Renters fill a drone's 16 L chemical tank through this piece, which is fixed for good to the tank's neck and takes a screw cap. The neck is polyethylene (HDPE), with an 80 mm hole in a flat top that is 92 mm across before its edge rounds off. The cap has a 100 mm thread of 3 mm pitch, 14 mm deep, with a flat foam gasket inside, 88 mm bore and 101 mm outside. A strainer basket, 73 mm across at its widest below the rim, hangs inside by a conical rim that widens to about 87 mm. The joint must not leak when the drone tilts. We make 300 tanks a year.

A permanent, tight joint to a polyethylene neck means a weld, and that means the same plastic, HDPE. With 300 a year I turn the ring from thick-walled tube; a mould with a thread in it would not pay.

A 79.8 mm spigot, 3 mm long, centres the ring in the 80 mm hole, and the shoulder above it rests on the neck's flat top for welding. The ring stands 16 mm high. Its thread covers the upper 11 mm and ends in a 5 mm relief of 95 mm diameter, so the tool runs out cleanly and the cap closes on the gasket before it can bottom.

Inside, the bore is 74 mm for the basket and opens in a cone to 88 mm, where the strainer's rim sits below the mouth. That leaves a flat rim 4 mm wide, from 88 to 96 mm, for the gasket to seal on.

The model, in build123d:

```python
"""Neck ring."""

from build123d import *

NECK_HOLE, RING_FOOT, RING_H, FILLER_THREAD = 80, 3, 16, (100, 3)


def outline(points, plane=Plane.XZ, corner=0):
    with BuildSketch(plane) as sketch:
        Polygon(*points, align=None)
        if corner:
            fillet(sketch.vertices(), corner)
    return sketch.sketch


def neck_ring_outside():
    """From the mouth down to the spigot that enters the tank; the thread ends in a relief."""
    r = FILLER_THREAD[0] / 2
    return [(r - 2, RING_H), (r, RING_H - 2), (r, 5), (r - 2.5, 5), (r - 2.5, 0), (NECK_HOLE / 2 - 0.1, 0), (NECK_HOLE / 2 - 0.1, -RING_FOOT)]


RING_BORE = NECK_HOLE - 6


def neck_ring_inside():
    """From the mouth down, past the cone that carries the strainer."""
    r = RING_BORE / 2
    return [(r + 7, RING_H), (r + 7, 8), (r, 3), (r, -RING_FOOT)]


with BuildPart() as ring:
    revolve(outline(neck_ring_outside() + neck_ring_inside()[::-1]), Axis.Z)

result = ring.part
```
